It closes one chamber of a diaphragm vacuum pump and holds two reed valves. Heights count from the face that clamps the diaphragm, positions from the head's axis. The housing's recess is 92 mm across with its rim 1 mm up, and four M5 screws stand on a 60 mm square; the clamp needs a flat from 74 to 82 mm diameter. A moving plate, 47 mm across, rises to 5.5 mm over its middle 24 mm. Both reeds (20 × 7 × 0.1 mm) share one M3 screw, 13 mm from each valve's centre. A 73 mm lid and gasket sit at 23 mm, with M4 screws at (±23.5, ±20.5) and (0, ±18.5). The G 1/4 inlet faces forward; two G 1/8 ports face rearward, 24 mm apart, at 12.5 mm. Gas: 22 L/min through the valves and 45 L/min through the inlet, up to 2 bar gauge, with ethanol vapour. We need 3,000 a year, and as many sister heads with reversed flow.

Little dead room and a sister with reversed flow are the main demands. The chamber is 5.85 mm deep, 0.35 mm above the moving plate, and follows the plate's slope outward.

Under the lid a 4 mm web divides two rooms. It turns aside near the front, so the front port opens into one room only. Milling the reed seats this way round makes that room the inlet. The sister uses the same A380 die casting with the seats milled the other way, which saves a die.

The valve holes are 5 mm. The inlet reed lies in a pocket on the chamber side, the outlet reed on a pad 3 mm higher under the lid. The M3 hole is tapped, so the screw holds the inlet reed by itself.

A 1 mm step pilots the head in the recess and seats it on the rim, metal to metal. Fins at 7.5 mm pitch shed heat. The G 1/4 port has a sunk O-ring seat 17 mm across.

CAD program (FreeCAD, mm):

```python
"""Inlet head."""

import math

import FreeCAD as App
import Part
from FreeCAD import Vector

LEFT, RIGHT = -1, 1
SIDES = (LEFT, RIGHT)
STOCK = 0.5  # on the machined faces of die castings
ROOT_R = 0.8  # in their inside corners, drawn only at the feet of ribs
THROW = 3  # travel of the moving plate to either side of mid-stroke
RETAINER_T = 2.5
RETAINER_FLAT_R = 12
PILOT_R, PILOT_H, PILOT_PLAY = 46, 1, 0.04  # the head enters the rim of the housing's recess, and 4 N m on its screws seat it there
HEAD_R, HEAD_BASE, HEAD_H, HEAD_SCREWS = 48, 6, 23, 60
TOP_GAP = 0.35  # over the moving plate (the retainer), 0.3 as it rocks; the toleranced chain scatters by 0.2 at worst
CHAMBER_H = THROW + RETAINER_T + TOP_GAP
CHAMBER = [(0, CHAMBER_H), (RETAINER_FLAT_R, CHAMBER_H), (23.8, 4.7, 2), (24.6, 3.6, 1), (35.4, 0, 10), (38, 0)]
ROOM_R, ROOM_FLOOR, DOME_R, DOME_H, WEB_W = 32.5, 5.5, 17, 9.5, 4
ROOM_CORNER_R = 1.2
RIB_PITCH, SIDE_FINS, FRONT_FINS = 7.5, 6, (14, 20.5)
PORT_Z, PORT_Y, PORT_FACE_D = 12.5, 46, 19
G14 = 13.157
G14_CORE = 11.8
G18 = 9.728
G18_CORE = 8.8
LINK_X, LINK_Y, LINK_FACE_D = 12, 43, 16  # rear ports
REED_L = 13
REED_SCREW_X = 7.5
VALVE_D = 5
SEAT_W, INLET_BAY_D, INLET_SEAT, OUTLET_SEAT = 7.5, 9.5, 7.6, 10.6
LID_TAP, PORT_TAP, LINK_TAP = (9, 11), (11, 16), (8, 16)
LID_R = 36.5
LID_SCREW_X, LID_SCREW_Y, WEB_SCREW = 23.5, 20.5, 18.5  # not square, so that the gasket can't go on crosswise
LID_SCREWS = [(x * LID_SCREW_X, y * LID_SCREW_Y) for x in SIDES for y in SIDES] + [(0, y * WEB_SCREW) for y in SIDES]
GLAND_D = 17
GLAND_H = 1.2


def rounded(*points):
    """A face in the xz plane; a third number rounds that corner."""
    places = [Vector(x, 0, z) for x, z, *_ in points]
    corners = []
    for i, (_, _, *radius) in enumerate(points):
        corner = places[i]
        if radius:
            r = radius[0]
            back = (places[i - 1] - corner).normalize()
            ahead = (places[(i + 1) % len(places)] - corner).normalize()
            half = back.getAngle(ahead) / 2
            inwards = (back + ahead).normalize()
            reach = r / math.tan(half)
            middle = corner + inwards * (r / math.sin(half) - r)
            corners.append((corner + back * reach, middle, corner + ahead * reach))
        else:
            corners.append((corner,))
    edges = []
    for corner, after in zip(corners, corners[1:] + corners[:1]):
        if len(corner) == 3:
            edges.append(Part.Arc(*corner).toShape())
        edges.append(Part.LineSegment(corner[-1], after[0]).toShape())
    return Part.Face(Part.Wire(edges))


def turned(*points):
    """Revolves an outline of (radius, z) about z."""
    return rounded(*points).revolve(Vector(0, 0, 0), Vector(0, 0, 1), 360)


def tapped(d, core, depth, drilled, place):
    """A tapped hole that runs down from the given place."""
    hole = turned((0, 0), (d / 2, 0), (d / 2, -depth), (core / 2, -depth), (core / 2, -drilled), (0, -drilled - 0.3 * core))
    return hole.transformed(place.toMatrix())


def rib(length, height, root, tip):
    """A drafted rib along y with rounded foot and crest, standing on the origin."""
    half = [(root / 2 + 1, -0.5), (root / 2 + 1, 0), (root / 2, 0, ROOT_R), (tip / 2, height, 0.5)]
    section = rounded(*half, *[(-x, *rest) for x, *rest in reversed(half)])
    return section.extrude(Vector(0, length, 0)).translated(Vector(0, -length / 2, 0))


def slot(x, z, length, width):
    """The outline of a slot along x; the length is between the centres of its ends."""
    a, b, r = x - length / 2, x + length / 2, width / 2
    return Part.Wire([
        Part.LineSegment(Vector(a, -r, z), Vector(b, -r, z)).toShape(),
        Part.Arc(Vector(b, -r, z), Vector(b + r, 0, z), Vector(b, r, z)).toShape(),
        Part.LineSegment(Vector(b, r, z), Vector(a, r, z)).toShape(),
        Part.Arc(Vector(a, r, z), Vector(a - r, 0, z), Vector(a, -r, z)).toShape(),
    ])


def front(x, y, z):
    """A place whose z points forward, to -y."""
    return App.Placement(Vector(x, y, z), App.Rotation(Vector(1, 0, 0), 90))


def rear(x, y, z):
    return App.Placement(Vector(x, y, z), App.Rotation(Vector(1, 0, 0), -90))


def room_outline(arcs, radius, z):
    """Runs counterclockwise at a distance of radius round arcs of (centre, radius, start, end) and the lines that join them."""
    curved = []
    for centre, r, start, end in arcs:
        out = 1 if end > start else -1
        rays = [Vector(math.cos(a), math.sin(a), 0) for a in (start, (start + end) / 2, end)]
        curved.append([(centre + ray * r, ray * out) for ray in rays])
    walls = []  # points with their outward normals
    for wall, after in zip(curved, curved[1:] + curved[:1]):
        walls.append(wall)
        a, b = wall[-1][0], after[0][0]
        along = b - a
        if along.Length > 0.001:
            normal = Vector(along.y, -along.x, 0).normalize()
            walls.append([(a, normal), (b, normal)])
    edges = []
    up = Vector(0, 0, z)
    for wall, after in zip(walls, walls[1:] + walls[:1]):
        points = [point + normal * radius + up for point, normal in wall]
        curve = Part.Arc(*points) if len(points) == 3 else Part.LineSegment(*points)
        edges.append(curve.toShape())
        corner, normal = wall[-1]
        turn = after[0][1]
        middle = (normal + turn).normalize()
        edges.append(Part.Arc(*[corner + n * radius + up for n in (normal, middle, turn)]).toShape())
    return Part.Wire(edges)


def rooms(top):
    """The two valve rooms under the lid. The web turns aside, so that the front port opens into the room at -x."""
    pi = math.pi
    # the walls, moved inwards to the centres of the rounded corners
    wall, boss, web = ROOM_R - ROOM_CORNER_R, 4.2 + ROOM_CORNER_R, WEB_W / 2 + ROOM_CORNER_R
    far = math.hypot(LID_SCREW_X, LID_SCREW_Y)
    lid = math.atan2(LID_SCREW_Y, LID_SCREW_X)
    wide = math.acos((far**2 + wall**2 - boss**2) / (2 * far * wall))  # half a boss, seen from the axis
    turn = math.acos((far**2 + boss**2 - wall**2) / (2 * far * boss))  # half its free arc
    near = math.asin(web / wall)
    neck = math.asin(web / boss)
    lean = math.atan2(WEB_SCREW - LID_SCREW_Y, LID_SCREW_X)
    axis = Vector(0, 0, 0)
    web_front, web_rear = Vector(0, -WEB_SCREW, 0), Vector(0, WEB_SCREW, 0)
    web_end = Vector(LID_SCREW_X, -LID_SCREW_Y, 0)
    left = [
        (axis, wall, pi / 2 + near, pi - lid - wide),
        (Vector(-LID_SCREW_X, LID_SCREW_Y, 0), boss, 2 * pi - lid + turn, 2 * pi - lid - turn),
        (axis, wall, pi - lid + wide, pi + lid - wide),
        (Vector(-LID_SCREW_X, -LID_SCREW_Y, 0), boss, lid + turn, lid - turn),
        (axis, wall, pi + lid + wide, 2 * pi - lid - wide),
        (web_end, boss, pi - lid + turn, pi + lean + neck),
        (web_front, boss, 2 * pi + lean - neck, pi / 2 + neck),
        (web_rear, boss, 3 * pi / 2 - neck, pi / 2 + neck),
    ]
    right = [
        (axis, wall, wide - lid, lid - wide),
        (Vector(LID_SCREW_X, LID_SCREW_Y, 0), boss, pi + lid + turn, pi + lid - turn),
        (axis, wall, lid + wide, pi / 2 - near),
        (web_rear, boss, pi / 2 - neck, neck - pi / 2),
        (web_front, boss, pi / 2 - neck, lean + neck),
        (web_end, boss, pi + lean - neck, pi - lid - turn),
    ]
    floor_r = ROOM_CORNER_R - (top - ROOM_FLOOR) * math.tan(math.radians(2))
    return [
        Part.makeLoft([room_outline(arcs, ROOM_CORNER_R, top), room_outline(arcs, floor_r, ROOM_FLOOR)], True, True)
        for arcs in (left, right)
    ]


def port_boss(x, y, r):
    """A boss that runs out from the middle to y, where its face is drafted."""
    a, b = Vector(x - r - 0.3, 0, PORT_Z - 9), Vector(x + r + 0.3, 0, PORT_Z - 9)
    c, d = Vector(x + r, 0, PORT_Z), Vector(x - r, 0, PORT_Z)
    profile = Part.Wire([
        Part.LineSegment(a, b).toShape(),
        Part.LineSegment(b, c).toShape(),
        Part.Arc(c, Vector(x, 0, PORT_Z + r), d).toShape(),
        Part.LineSegment(d, a).toShape(),
    ])
    boss = Part.Face(profile).extrude(Vector(0, 1.1 * y, 0))
    low, high = y + PORT_Z / y, y - PORT_Z / y
    corners = [(-y, 0), (low, 0), (high, 2 * PORT_Z), (-y, 2 * PORT_Z), (-y, 0)]
    side_view = Part.makePolygon([Vector(x - 15, v, z) for v, z in corners])
    return boss.common(Part.Face(side_view).extrude(Vector(30, 0, 0)))


def head_casting():
    top, fin = HEAD_H + STOCK, HEAD_H - HEAD_BASE - 0.5
    head = turned((0, -STOCK), (HEAD_R + 1, -STOCK), (HEAD_R + 1, HEAD_BASE), (LID_R + 0.5, HEAD_BASE), (LID_R, top), (0, top))
    side_rib = rib(2 * HEAD_R, fin, 2.9, 1.6).rotated(Vector(0, 0, 0), Vector(0, 0, 1), 90)
    head = head.multiFuse([
        side_rib.translated(Vector(0, (i - (SIDE_FINS - 1) / 2) * RIB_PITCH, HEAD_BASE)) for i in range(SIDE_FINS)
    ]).removeSplitter()
    front_rib = rib(HEAD_R, fin, 2.9, 1.6)
    head = head.multiFuse([
        front_rib.translated(Vector(side * x, -HEAD_R / 2, HEAD_BASE)) for side in SIDES for x in FRONT_FINS
    ]).removeSplitter()
    for x, y, r in ((0, -PORT_Y - STOCK, 10), (-LINK_X, LINK_Y + STOCK, 7), (LINK_X, LINK_Y + STOCK, 7)):  # port bosses
        head = head.fuse(port_boss(x, y, r)).removeSplitter()
    head = head.common(turned((0, -STOCK), (HEAD_R, -STOCK), (HEAD_R - 0.6, top), (0, top)))
    for room in rooms(top):
        head = head.cut(room)
    head = head.fuse(turned((0, ROOM_FLOOR), (ROOM_R - 2, ROOM_FLOOR), (DOME_R, DOME_H), (0, DOME_H))).removeSplitter()
    # pad for the outlet seat
    pad_l, pad_w, pad_top = 2 * (REED_SCREW_X + REED_L), SEAT_W + 2.4, OUTLET_SEAT + STOCK
    taper = (pad_top - ROOM_FLOOR) * math.tan(math.radians(3))
    pad = Part.makeLoft([slot(0, ROOM_FLOOR, pad_l, pad_w), slot(0, pad_top, pad_l, pad_w - 2 * taper)], True, True)
    return head.fuse(pad).removeSplitter()


def through(x, y, r):
    return Part.makeCylinder(r, HEAD_H + 2, Vector(x, y, -1))


side = RIGHT

screw = side * REED_SCREW_X
head = head_casting().common(Part.makeCylinder(HEAD_R + 1, HEAD_H))
cuts = [
    turned(*CHAMBER, (0, -2)),
    turned((PILOT_R - PILOT_PLAY, 0), (HEAD_R + 1, 0), (HEAD_R + 1, PILOT_H), (PILOT_R - PILOT_PLAY, PILOT_H)),
]
for way, seat in ((-1, INLET_SEAT), (1, OUTLET_SEAT)):
    outline = slot(screw + way * side * REED_L / 2, seat, REED_L, SEAT_W)
    cuts.append(Part.Face(outline).extrude(Vector(0, 0, 3 * way)))
    cuts.append(through(screw + way * side * REED_L, 0, VALVE_D / 2))
# lets the gas round the tip of the sunk reed
cuts.append(Part.makeCylinder(INLET_BAY_D / 2, 3, Vector(screw - side * REED_L, 0, INLET_SEAT - 3)))
# tapped: the screw holds the inlet reed by itself, and its thread lock seals the hole
cuts.append(through(screw, 0, 3 / 2))
for x in SIDES:
    for y in SIDES:
        cuts.append(through(x * HEAD_SCREWS / 2, y * HEAD_SCREWS / 2, 5.5 / 2))
for x, y in LID_SCREWS:
    cuts.append(tapped(4, 3.3, *LID_TAP, App.Placement(Vector(x, y, HEAD_H), App.Rotation())))
port = Vector(0, -PORT_Y, PORT_Z)
cuts.append(Part.makeCylinder(PORT_FACE_D / 2, 5, port, Vector(0, -1, 0)))
cuts.append(Part.makeCylinder(GLAND_D / 2, GLAND_H, port, Vector(0, 1, 0)))
cuts.append(tapped(G14, G14_CORE, *PORT_TAP, front(0, -PORT_Y, PORT_Z)))
for x in SIDES:
    cuts.append(Part.makeCylinder(LINK_FACE_D / 2, 6, Vector(x * LINK_X, LINK_Y, PORT_Z), Vector(0, 1, 0)))
    cuts.append(tapped(G18, G18_CORE, *LINK_TAP, rear(x * LINK_X, LINK_Y, PORT_Z)))
for tool in cuts:
    head = head.cut(tool)

result = head.removeSplitter()
Part.show(result)
```
